Make an aerial that shows behind the head of a toy robot. It is an ornament, yet people will pick at it, so it must not turn or slide.

The datum is the centre of a hole in the robot's flat back, 1.7 mm wide and 2.8 mm high. Above it, at 4.5 and 9.5 mm, two tabs of the back, each 3.5 mm wide, close tightly round a 1.6 mm round stem that lies against the back. Inside the back there is room for 5 mm straight in from the hole. The back of the head begins 18.4 mm above the datum and stands 3.6 mm forward of the robot's back, and its top is at 39 mm. Stay below that top and within 10 mm of the centre line.

Dry rooms, no rust. 30,000 a year.

What holds the aerial is fixed: a 1.6 mm stem in two curled tabs and a hole below them. One bent steel wire can be stem, foot and ornament together. It is low-carbon steel wire such as C9D, since nothing has to spring, and zinc plated against rust.

The foot turns into the hole at a right angle and is 4.5 mm long from the stem's axis. It stops the stem from sliding up or turning in the tabs. Its axis lies 0.6 mm below the hole's centre. At the centre it would sit too high: the inside of the bend meets the back 2 mm above the foot's axis, but the hole ends at 1.4 mm, so the wire would cut into the hole's upper edge. The hole has room for the lower foot, whose underside is 0.6 + 0.8 = 1.4 mm below the centre, level with the hole's lower end. The foot can go in a little higher, and settles as the bend follows it.

Above the tabs the stem runs straight up to a diamond with sides of 8.6 mm, centred 24.5 mm above the hole. That is behind the head, below its top and within about 6 mm of the centre line.

All bends have the same 2 mm radius, so one bending tool makes them. The wire's end stops just short of the stem. The diamond looks closed and needs no weld.

CAD program (CadQuery, mm):

```python
"""Antenna. The centre of the hole in the robot's back is at z = 50. The stem's axis is x = y = 0, and the foot points to -y, into the robot."""

import math
import cadquery as cq

WIRE_D, WIRE_R = 1.6, 2
ANTENNA_Z, ANTENNA_SIDE = 74.5, 8.6
ANTENNA_FOOT_Z = 49.4  # 0.6 below the hole's centre, so that the bend clears the hole's upper edge
ANTENNA_FOOT_L = 4.5


def polar(radius, angle, centre=(0, 0)):
    return (centre[0] + radius * math.cos(math.radians(angle)), centre[1] + radius * math.sin(math.radians(angle)))


def antenna_path():
    """A foot that hooks into the back, the stem, and the diamond."""
    reach = ANTENNA_SIDE / math.sqrt(2)
    end = polar(ANTENNA_SIDE - WIRE_D, -45, (-reach, ANTENNA_Z))
    points = [cq.Vector(*p) for p in (
        (0, -ANTENNA_FOOT_L, ANTENNA_FOOT_Z), (0, 0, ANTENNA_FOOT_Z), (0, 0, ANTENNA_Z - reach), (reach, 0, ANTENNA_Z),
        (0, 0, ANTENNA_Z + reach), (-reach, 0, ANTENNA_Z), (end[0], 0, end[1]))]
    edges = []
    start = points[0]
    for before, corner, after in zip(points, points[1:], points[2:]):
        d_in = (corner - before).normalized()
        d_out = (after - corner).normalized()
        setback = WIRE_R * math.tan(d_in.getAngle(d_out) / 2)
        bend_start = corner - d_in * setback
        bend_end = corner + d_out * setback
        edges.append(cq.Edge.makeLine(start, bend_start))
        edges.append(cq.Edge.makeTangentArc(bend_start, d_in, bend_end))
        start = bend_end
    edges.append(cq.Edge.makeLine(start, points[-1]))
    return cq.Workplane(obj=cq.Wire.assembleEdges(edges))


path = antenna_path()
diameter = WIRE_D

result = (
    cq.Workplane("XZ", origin=(0, -ANTENNA_FOOT_L, ANTENNA_FOOT_Z))
    .circle(diameter / 2)
    .sweep(path)
)
```
